Please design the shaft on which a lifting link swings in its post. All distances are from the shaft's middle.

The link carries a steel sleeve with a 20 mm bore, reaching 50.8 mm to each side. An M8 set screw stands in the middle of that sleeve. The post holds a sealed drawn-cup needle bearing on each side, for a 20 mm shaft, from 63 to 79 mm out. The needles run directly on the shaft. Beyond them is a flange with a 21 mm opening, whose outer face is at 81 mm.

The shaft turns with the link, through about 60 degrees and up to four times a minute. It must not creep round or walk out sideways. Load across it is 3 kN, or 3.8 kN at proof load. It has to go in from one side with the link in place. We need 240 a year.

Needles running straight on the shaft ask for a hard, ground surface, so I start from induction-hardened shafting. The needles ask for 20 h6, which is 19.987 to 20.000 mm. Such shafting is sold ground to that size, so it is only cut, chamfered and given its flat. At 19.96 mm it would slide through any 20 mm sleeve, but 0.027 mm less than the lower limit adds play and leaves the load on fewer needles. Instead I ask the sleeve's designer to have the bore reamed to 20 H7, which is 20.000 to 20.021 mm, once the sleeve is welded into its link. The shaft then slides in with at most 0.034 mm of play.

Half the load acts between the sleeve's end and the middle of a bearing, 20 mm apart. At proof load that is 1,900 x 20 = 38 N m, and 38,000 / 785 = 48 MPa, so 20 mm is ample.

A flat 10 mm long, 8.5 mm from the axis, is milled at mid-length. The set screw stands in it, so the shaft can neither turn in the sleeve nor walk out. On a plain round it would hold by friction alone, as it is softer than the shaft's skin and cannot bite into it.

The shaft is 222 mm long and stands 30 mm out of each flange. A 1 mm chamfer at both ends leads it past the bearings' seals.

CAD program (CadQuery, mm):

```python
"""Pivot shaft. Its flat faces +x. z = 0 is one end, so the shaft's middle is at z = 111."""

import cadquery as cq

SHAFT, SHAFT_LENGTH = 20, 222  # ground to h6, as the needles run on it
SHAFT_FLAT = 8.5
FLAT_LENGTH = 10
EDGE = 1

shaft = (
    cq.Workplane("XY")
    .circle(SHAFT / 2)
    .extrude(SHAFT_LENGTH)
    .faces("<Z or >Z")
    .edges()
    .chamfer(EDGE)
)

flat = (
    cq.Workplane("XY", origin=(SHAFT_FLAT, 0, SHAFT_LENGTH / 2))
    .box(SHAFT, SHAFT, FLAT_LENGTH, centered=(False, True, True))
)

result = shaft.cut(flat)
```
